- Sealed housing of an 8 W LED lamp on a sewer crawler; two per crawler, 240 a year.
- Datum: the lamp's front face; distances run rearwards.
- A screwed front ring, 44 mm outside, has an M40 × 1 inner thread from 8.5 to 17.5. It clamps a glass, 38 mm in diameter, whose back is at 6.
- Inside: a reflector 31 mm in diameter behind the glass, and an LED board, 30 mm in diameter and 1.6 mm thick, with its front at 22. The board must shed its heat through this part.
- A holder with a 26.06 mm bore, 12 mm long, begins at 40. The lamp slides in from the front and must stop there.
- At the rear, a cable gland with 6 mm of M12 × 1.5 thread, for a 5 mm lead.
- 10 m of water outside.

Heat and sealing both favour one solid piece: the LED board is glued to a floor at 23.7 mm, and its 8 W pass straight into metal that stands in air or water. I turn it from 6061, which conducts well and needs no second joint.

The front face carries the glass at 6 mm. A rebate 1.15 mm deep holds a 1.5 mm O-ring, which the glass squeezes by 23%. The M40 × 1 thread ends in a relief, and the flange behind it starts at 18 mm, 0.5 mm clear of the front ring. The ring therefore tightens on the glass and never on the flange.

The bore is 31.1 mm for the reflector. Behind the floor only a 10.5 mm hole remains for the lead, so the heat has a thick section to spread in.

Outside, the body narrows to a shoulder at 40 mm that stops against the holder. The 26 mm tail continues to 66 mm, and the end at 74 mm has a 9 mm deep thread for the gland.

CAD program (CadQuery, mm):

```python
"""Lamp body."""

import cadquery as cq

CORD_DEPTH = 1.15
BOARD_T = 1.6
LAMP_R = 22
LAMP_THREAD = 40
GLASS_T = 3
LAMP_LIP = 3
LAMP_MOUTH = 31
LAMP_SHOULDER = 40
LAMP_TAIL_R = 13
LAMP_END = 74
LED_DEPTH = 16
BOND_LINE = 0.1
LAMP_RIM = LAMP_LIP + GLASS_T

LED_Z = LAMP_RIM + LED_DEPTH
LAMP_FLOOR = LED_Z + BOARD_T + BOND_LINE
LAMP_GLAND_DEPTH = 9
LAMP_RELIEF = (15, 18, LAMP_THREAD - 1.6)
LAMP_BODY_PROFILE = [
    (LAMP_MOUTH / 2 + 2, LAMP_RIM),
    (LAMP_THREAD / 2 - 0.7, LAMP_RIM),
    (LAMP_THREAD / 2, LAMP_RIM + 0.7),
    (LAMP_THREAD / 2, LAMP_RELIEF[0]),
    (LAMP_RELIEF[2] / 2, LAMP_RELIEF[0]),
    (LAMP_RELIEF[2] / 2, LAMP_RELIEF[1]),
    (LAMP_R - 1, LAMP_RELIEF[1]),
    (LAMP_R - 1, 24),
    (16, LAMP_SHOULDER - 2),
    (16, LAMP_SHOULDER),
    (LAMP_TAIL_R, LAMP_SHOULDER),
    (LAMP_TAIL_R, LAMP_END - 8),
    (LAMP_TAIL_R - 2, LAMP_END - 6),
    (LAMP_TAIL_R - 2, LAMP_END),
    (6, LAMP_END),
    (6, LAMP_END - LAMP_GLAND_DEPTH),
    (5.25, LAMP_END - LAMP_GLAND_DEPTH),
    (5.25, LAMP_FLOOR),
    (LAMP_MOUTH / 2 + 0.05, LAMP_FLOOR),
    (LAMP_MOUTH / 2 + 0.05, LAMP_RIM + CORD_DEPTH),
    (LAMP_MOUTH / 2 + 2, LAMP_RIM + CORD_DEPTH),
]

result = (
    cq.Workplane("XZ")
    .polyline(LAMP_BODY_PROFILE)
    .close()
    .revolve(360, (0, 0, 0), (0, 1, 0))
)
```
